- Job: hold a steel dust band, 9 x 0.1 mm, down in the top of a cylinder's tube, yet let a passing slider peel it out and press it back at every stroke.
- Heights are below the band's underside, widths across the middle plane.
- Tube: lands 0.55 down, reaching to 6 wide. A throat 8.7 wide ends 0.75 down. Below it a groove on each side opens at 45° to 9.7 wide, with its floor 2.05 down.
- The tube is 320 mm long, between two heads.
- A roller 4.6 wide and a shoe 6 wide run under the middle.
- The slider lifts the band by 7 mm, over 36 mm to each side of the slider's middle.
- The band bends to a radius of 25 mm, with this piece on the outside of the bend.
- 5 to 60 °C, light grease and dust.
- 10,000 a year, in several lengths.

This has to be a snap that works at every stroke, so the material is a soft TPU, 85 Shore A, extruded and cut. One section then serves every length.

The middle is 0.55 mm thick and flat over 6 mm. It rests on the tube's lands and gives roller and shoe a smooth track. A leg 0.5 mm thick hangs from each edge. Its barb reaches 0.35 mm under the throat, leads in at 30° and holds at 45°, matching the groove, so it goes in more easily than it comes out.

The legs end 1.85 mm below the band. At 25 mm radius their tips stretch by 1.85 / 25 = 7%, which this grade takes easily. In place it spans 318 mm and stops 1 mm short of each head, so the clamped ends of the band are bare steel.

The model, in FreeCAD:

```python
"""Band backing. Bonded under the band; its barbs hold the band down in the tube's recess.

z = 0 is the cylinder's base, and the band's underside lies at BAND_Z, 24.75 above it.
"""

import FreeCAD as App
import Part
from FreeCAD import Vector
from math import atan, radians, sin, sqrt, tan

STROKE = 200
LENGTH = STROKE + 160
SLIDER_AT = -8
HEAD_L = 20
TUBE_L = LENGTH - 2 * HEAD_L
RECESS_Z = 24.2
THROAT_Y, THROAT_Z, LEAD_ANGLE = 4.35, 24, 30  # the recess narrows to a throat, which the backing's barbs snap under
LAND_Y = 3
BACKING_T = 0.55
BAND_LIFT, BAND_LIFT_HALF, BAND_ENTRY_R = 7, 36, 25  # its way through the slider
BACKING_L = TUBE_L - 2
LEG_Y, LEG_ROOT_Z, LEG_TIP_Z, LEG_TIP_W = (3.75, 4.25), 24.45, 22.9, 0.25  # the backing's legs bend inward as they snap in
BARB_GRIP, BARB_LAND = 0.35, 0.1  # a side; 0.18 is left at the limits of both extrusions
BAND_Z = RECESS_Z + BACKING_T


def both_sides(half):
    return half + [(-y, *rest) for y, *rest in reversed(half) if y]


def outline(corners, x):
    """A closed wire across the tube at x; a third number rounds that corner."""
    points = [Vector(x, c[0], c[1]) for c in corners]
    spots = []  # each corner's start, middle and end
    for i, c in enumerate(corners):
        p = points[i]
        if len(c) == 3:
            r = c[2]
            to_last = (points[i - 1] - p).normalize()
            to_next = (points[(i + 1) % len(points)] - p).normalize()
            half_angle = to_last.getAngle(to_next) / 2
            inward = (to_last + to_next).normalize()
            setback = r / tan(half_angle)
            spots.append((p + to_last * setback, p + inward * (r / sin(half_angle) - r), p + to_next * setback))
        else:
            spots.append((p, p, p))
    edges = []
    for i, (start, middle, end) in enumerate(spots):
        edges.append(Part.LineSegment(spots[i - 1][2], start).toShape())
        if len(corners[i]) == 3:
            edges.append(Part.Arc(start, middle, end).toShape())
    return Part.Wire(edges)


class Wave:
    """A strip's way through the slider: an entry arc at each end, and a crest arc between them."""

    def __init__(self, rise, half, entry_r):
        self.rise, self.half, self.entry_r = rise, half, entry_r
        self.way = 1 if rise > 0 else -1
        self.angle = 2 * atan(abs(rise) / half)
        self.crest_r = half / sin(self.angle) - entry_r

    def at(self, x):
        if x >= self.half:
            return 0
        if x <= self.crest_r * sin(self.angle):
            return self.rise - self.way * (self.crest_r - sqrt(self.crest_r**2 - x * x))
        return self.way * (self.entry_r - sqrt(self.entry_r**2 - (self.half - x) ** 2))

    def path(self, z, end):
        """From -end to end along the tube, at height z where the strip lies flat."""
        knee = self.crest_r * sin(self.angle)

        def point(x):
            return Vector(SLIDER_AT + x, 0, z + self.at(abs(x)))

        edges = [Part.LineSegment(Vector(-end, 0, z), point(-self.half)).toShape()]
        for x1, x2 in ((-self.half, -knee), (-knee, knee), (knee, self.half)):
            edges.append(Part.Arc(point(x1), point((x1 + x2) / 2), point(x2)).toShape())
        edges.append(Part.LineSegment(point(self.half), Vector(end, 0, z)).toShape())
        return Part.Wire(edges)


BAND_WAVE = Wave(BAND_LIFT, BAND_LIFT_HALF, BAND_ENTRY_R)


def backing_section(x=0):
    """A leg hangs from each edge. Its barb leads in at 30 degrees, and holds at 45."""
    inner, outer = LEG_Y
    barb_y, barb_z = THROAT_Y + BARB_GRIP, THROAT_Z - BARB_GRIP
    tip_y = barb_y - (barb_z - BARB_LAND - LEG_TIP_Z) * tan(radians(LEAD_ANGLE))
    knee_z = THROAT_Z + THROAT_Y - outer
    return outline(both_sides([(LAND_Y, RECESS_Z), (inner, LEG_ROOT_Z, 0.2), (inner, barb_z), (tip_y - LEG_TIP_W, LEG_TIP_Z), (tip_y, LEG_TIP_Z),
                               (barb_y, barb_z - BARB_LAND), (barb_y, barb_z), (outer, knee_z), (outer, BAND_Z)]), x)


path = BAND_WAVE.path(BAND_Z, BACKING_L / 2)
backing = path.makePipeShell([backing_section(-BACKING_L / 2)], True, False)

result = backing.removeSplitter()
Part.show(result)
```
